A portable air compressor needs a removable cover over its chassis, which is 167.4 mm wide, 208 long and stands from 10 to 126 mm above the ground, with its own front and rear walls. Measured from mid-plan and ground (x right, y back), M4 screws enter the chassis on top at (0, ±97.5) and on each side at y/z -97.5/34, -97.5/110, 97.5/34, 97.5/100 and 0/16.5; the top also takes a 23 mm gauge at (59, -82.5), a snap-in display body 45.3 x 26.3 at (45.5, 72.5) and M4 handle screws at (0, ±69.5), and an 8 mm bleed screw, which goes in after the cover and comes out before it, leaves the right side at y/z -82.5/104.5. The handle lifts 7 kg through this piece, warm air must get out through openings no wider than 5 mm, and 3,000 are made a year.

Front and rear are already closed, so the cover is a plain U: top and two sides, with two bends. It is 1 mm DC01 steel, turret-punched, folded on a press brake and powder coated.

Its inside width is 168 mm, 0.3 mm a side more than the chassis, for bend scatter and paint. The top rests on the chassis at 126 mm. The sides reach down to 8 mm, 2 mm below the floor, so they hide its edge, and their lower corners are rounded to 3 mm.

Air leaves through banks of nine slots, each 28 x 4 mm: two banks in the top and two in each side. One slot size serves all of them and stays under the 5 mm limit. The gauge stands on the chassis and has to find its hole as the cover goes on, so the hole is 25 mm. The bleed screw gets 9.5 mm and the M4 screws 4.5 mm, to allow for errors in position.

The model, in FreeCAD:

```python
"""Cover."""

import FreeCAD as App
import Part
from FreeCAD import Vector

CASE_W, CASE_L, TOP, FOOT_H = 170, 210, 127, 10
COVER_T = 1
COVER_HEM = 8
BEND_R = 1
COVER_CORNER = 3
CHASSIS_L = CASE_L - 2
M4_CLEAR = 4.5
SCREW_INSET = 6.5
SCREW_Y = CHASSIS_L / 2 - SCREW_INSET
SIDE_SCREWS = [(-SCREW_Y, 34), (-SCREW_Y, 110), (SCREW_Y, 34), (SCREW_Y, 100), (0, FOOT_H + SCREW_INSET)]
SLOT_L = 28
BANK = 9
COVER_SLOT = 4
COVER_PITCH = 7.5
TOP_VENTS = [(-62, -45), (-29.5, -45)]
SIDE_VENTS = [(side, y, z) for side, y in ((-1, -45), (1, 15)) for z in (52, 85)]
CAP_Y = 69.5
DISPLAY, DISPLAY_CUT = (45.5, 72.5), (45.5, 26.5)
GAUGE_X = 59
GAUGE_Y = -82.5
GAUGE_HOLE = 25
BLEED_Z = 104.5
BLEED_HOLE = 9.5


def folded(width, length, height, r):
    """A block standing on the hem, with its two long top edges rounded."""
    block = Part.makeBox(width, length, height, Vector(-width / 2, -length / 2, COVER_HEM))
    edges = [
        e for e in block.Edges
        if e.BoundBox.ZMin > COVER_HEM + height - 0.01 and e.BoundBox.XLength < 0.01
    ]
    return block.makeFillet(r, edges)


def slot(length, width, depth):
    """A slot along X, centred on the origin and reaching depth above and below it."""
    a, r = (length - width) / 2, width / 2
    outline = Part.Wire([
        Part.LineSegment(Vector(-a, -r, -depth), Vector(a, -r, -depth)).toShape(),
        Part.Arc(Vector(a, -r, -depth), Vector(a + r, 0, -depth), Vector(a, r, -depth)).toShape(),
        Part.LineSegment(Vector(a, r, -depth), Vector(-a, r, -depth)).toShape(),
        Part.Arc(Vector(-a, r, -depth), Vector(-a - r, 0, -depth), Vector(-a, -r, -depth)).toShape(),
    ])
    return Part.Face(outline).extrude(Vector(0, 0, 2 * depth))


t, height = COVER_T, TOP - COVER_HEM
cover = folded(CASE_W, CASE_L, height, BEND_R + t).cut(
    folded(CASE_W - 2 * t, CASE_L, height - t, BEND_R)
)
corners = [
    e for e in cover.Edges
    if e.BoundBox.ZMax < COVER_HEM + 0.01 and e.BoundBox.YLength < 0.01
]
cover = cover.makeFillet(COVER_CORNER, corners)

top_slot = slot(SLOT_L, COVER_SLOT, t)
side_slot = top_slot.rotated(Vector(0, 0, 0), Vector(0, 1, 0), 90)
steps = [(i - (BANK - 1) / 2) * COVER_PITCH for i in range(BANK)]

cuts = []
for x, y in TOP_VENTS:
    cuts += [top_slot.translated(Vector(x, y + dy, TOP)) for dy in steps]
for side, y, z in SIDE_VENTS:
    cuts += [side_slot.translated(Vector(side * CASE_W / 2, y + dy, z)) for dy in steps]

cuts.append(
    Part.makeBox(
        DISPLAY_CUT[0], DISPLAY_CUT[1], t,
        Vector(DISPLAY[0] - DISPLAY_CUT[0] / 2, DISPLAY[1] - DISPLAY_CUT[1] / 2, TOP - t),
    )
)
cuts.append(Part.makeCylinder(GAUGE_HOLE / 2, t, Vector(GAUGE_X, GAUGE_Y, TOP - t)))
for y in (-SCREW_Y, SCREW_Y, -CAP_Y, CAP_Y):
    cuts.append(Part.makeCylinder(M4_CLEAR / 2, t, Vector(0, y, TOP - t)))
# the side screws sit alike in both walls
for y, z in SIDE_SCREWS:
    cuts.append(Part.makeCylinder(M4_CLEAR / 2, CASE_W, Vector(-CASE_W / 2, y, z), Vector(1, 0, 0)))
cuts.append(
    Part.makeCylinder(BLEED_HOLE / 2, t, Vector(CASE_W / 2 - t, GAUGE_Y, BLEED_Z), Vector(1, 0, 0))
)

result = cover.cut(cuts)
Part.show(result)
```
